Two arms at the back of a harrow carry a seed drill, each through a hook plate bolted flat against its outer face. Design the arm; 600 a year.

All distances are backward from the arm's pivot, a 32 mm journal with 21.5 mm between its side faces. The hook plate has 20.5 mm holes at 0, 174, 232, 290 and 348 mm from its front hole, and the drill's pin sits 556 mm behind that hole. Drills differ, so the pin must be settable at about 650, 710, 770 and 825 mm. A chain holds each arm up by an M20 bolt that goes through both plates, always at 443 mm.

With a 9 kN drill the chain pulls 10.6 kN: 8.1 up, 4.9 forward and 4.8 inward. The drill's own pins keep the hooks from closing inward. Double the loads for road bumps.

The front hook bolt must sit 556 mm ahead of the drill's pin, which gives holes at 95, 153, 211 and 269 mm. With the chain bolt fixed at 443 mm, the hook's other holes then line up at all four settings. The row runs on at the same 58 mm pitch, so it has seven holes in all.

The slanting chain decides the material. At the 269 mm hole, the last place where the arm works alone at full reach, the inward pull bends it flatwise with 600,000 / 3,430 = 175 MPa. The upward pull adds about 57 MPa. A road bump doubles that to some 465 MPa, which S355 would not survive. So the arm is 42CrMo4, tempered to 38 HRC.

It is 20 mm thick, which leaves 1.5 mm of play on the journal, and 72 mm high. The front end is rounded about the pivot, and the rear end stops 40 mm past the chain bolt. The outline and all holes are laser cut before tempering.

CAD program (FreeCAD, mm):

```python
"""Rear arm."""

import FreeCAD as App
import Part
from FreeCAD import Vector

REAR_T = 20
REAR_W = 72
REAR_JOURNAL = 32
REAR_HOLES = [95 + 58 * k for k in range(10)]

v = REAR_W / 2
end = -REAR_HOLES[6] - 40


def cross_edges(shape, y):
    """Edges through the thickness at the given y."""
    return [
        e for e in shape.Edges
        if abs(e.Length - REAR_T) < 1e-4 and abs(e.CenterOfMass.y - y) < 1e-4
    ]


arm = Part.makeBox(REAR_T, v - end, REAR_W, Vector(0, end, -v))
arm = arm.makeFillet(v - 2, cross_edges(arm, v))
arm = arm.makeFillet(8, cross_edges(arm, end))

X = Vector(1, 0, 0)
holes = [Part.makeCylinder((REAR_JOURNAL + 0.5) / 2, REAR_T + 2, Vector(-1, 0, 0), X)]
holes += [
    Part.makeCylinder(20.5 / 2, REAR_T + 2, Vector(-1, -u, 0), X)
    for u in REAR_HOLES[:7]
]
arm = arm.cut(Part.makeCompound(holes))

result = arm
Part.show(result)
```
